- Holds the lip seal between a joint's reducer, which is full of grease, and its motor. The same part serves two joints of a robot arm.
- Seat: a 120 mm bore in an aluminium casting, 12 mm deep, open toward the reducer. Its floor is a ledge round a hole of 110 mm at one joint and 95 mm at the other.
- Seal: 35 x 52 x 7 mm, concentric with the bore, put in from the reducer's side.
- Shaft: 35 mm across, up to 3,000 rpm.
- The reducer's cranks turn 2 mm beyond the bore's mouth.
- The joint warms by up to 50 K. No grease may pass round the outside.
- 800 a year.

The part is a plain ring, as thick as its seat is deep: 12 mm. It ends flush with the mouth and leaves the cranks their 2 mm.

It is held by a press fit, 120.08 mm in a 120 mm bore, with no screws to leak or work loose. That fit decides the material. A steel ring in the aluminium casting would lose 120 x 11e-6 x 50 = 0.066 mm of the 0.08 mm when warm. Aluminium 6061 grows with the casting. The ring is pressed in with sealant on its rim, because grease can creep along the turning marks of a bare metal fit.

It is turned from bar, with rim and seal seat in one chucking, so that the lip runs true to the bore. The seal's seat is 52 mm across and 8 mm deep. Behind it a 4 mm web with a 42 mm hole stops the seal and clears the shaft by 3.5 mm all round. The rim has a 1 mm chamfer on the edge that enters first.

The model, in OpenSCAD:

```openscad
// Seal carrier.

$fn = 192;

INPUT_SEAL = [35, 52, 7];
CARRIER_BORE = 120;
CARRIER_DEPTH = 12;
CARRIER_PRESS = 0.08;
CARRIER_WEB = 4;
SEAL_CARRIER = [
    [21, 0, 0.5],
    [(CARRIER_BORE + CARRIER_PRESS) / 2, 0, 1],
    [(CARRIER_BORE + CARRIER_PRESS) / 2, CARRIER_DEPTH, 0.5],
    [INPUT_SEAL[1] / 2, CARRIER_DEPTH, 0.5],
    [INPUT_SEAL[1] / 2, CARRIER_WEB],
    [21, CARRIER_WEB]
];

function xy(p) = [p[0], p[1]];

// The point at a distance from one point towards another.
function toward(from, to, distance) =
    from + (to - from) * distance / norm(to - from);

// The corners of a turned profile, in which a third number chamfers that corner.
function bevelled(points) =
    let (n = len(points))
    [
        for (i = [0 : n - 1])
            let (
                corner = xy(points[i]),
                before = xy(points[(i + n - 1) % n]),
                after = xy(points[(i + 1) % n])
            )
            each len(points[i]) > 2
                ? [toward(corner, before, points[i][2]), toward(corner, after, points[i][2])]
                : [corner]
    ];

// Revolves a profile of radii and heights about the z axis.
module spin(profile) {
    rotate_extrude()
        polygon(profile);
}

spin(bevelled(SEAL_CARRIER));
```
